Two of these join a breaker's mounting flange to the coupler plate 87 mm behind it, one centred 100 mm either side of the middle. The flange is 400 mm wide and 370 mm high. Measured from its centre, the flat of the coupler plate reaches from 219 mm below to 195 mm above. Four gussets, 95 mm above and below that centre, run outward from these two parts and are welded to them, the flange and the coupler plate. M20 bolts, with heads 30 mm across flats, must go into the flange from behind, at 50 and 178 mm either side of the middle. A 4 kN force, upright or sideways, acts on the tool's point 1,603 mm ahead of the flange's rear face, along with 15 kN of thrust. The yearly need is 800, for outdoor work with constant hammering.

The side force makes a moment of 4 kN x 1,603 mm = 6.4 kN m at the flange. Upright, two plates 12 mm thick and 330 mm high carry it with 6.4 x 10⁶ / (2 x 12 x 330² / 6) = 15 MPa. Sideways, the pair works as a couple 200 mm apart: 32 kN in each, or 8 MPa. The gussets carry the 4 kN itself across; without them it would bend the webs over their 87 mm and add 2,000 N x 43.5 mm / (330 x 12² / 6) = 11 MPa. That leaves room for the hammering, which is hard on welds.

I laser-cut the web from 12 mm S355 and weld it along both upright edges. The front edge is 330 mm high, which leaves 20 mm of flange above and below for the weld to run round. The rear edge grows to 390 mm, up to the coupler plate's top edge, and spreads the load over more of that plate. At 12 mm thick, the web stays 27 mm clear of the nearest bolt head.

CAD program (FreeCAD, mm):

```python
"""Web."""

import FreeCAD as App
import Part
from FreeCAD import Vector

PLATE_T = 12
FLANGE_Z = 15
COUPLER_TOP = 210
STAND_OFF = 87
WEB_FRONT_H = 330
WEB_BACK_H = 2 * (COUPLER_TOP - FLANGE_Z)

outline = Part.makePolygon([
    Vector(0, -WEB_FRONT_H / 2, 0),
    Vector(STAND_OFF, -WEB_BACK_H / 2, 0),
    Vector(STAND_OFF, WEB_BACK_H / 2, 0),
    Vector(0, WEB_FRONT_H / 2, 0),
    Vector(0, -WEB_FRONT_H / 2, 0),
])
web = Part.Face(outline).extrude(Vector(0, 0, PLATE_T))

result = web
Part.show(result)
```
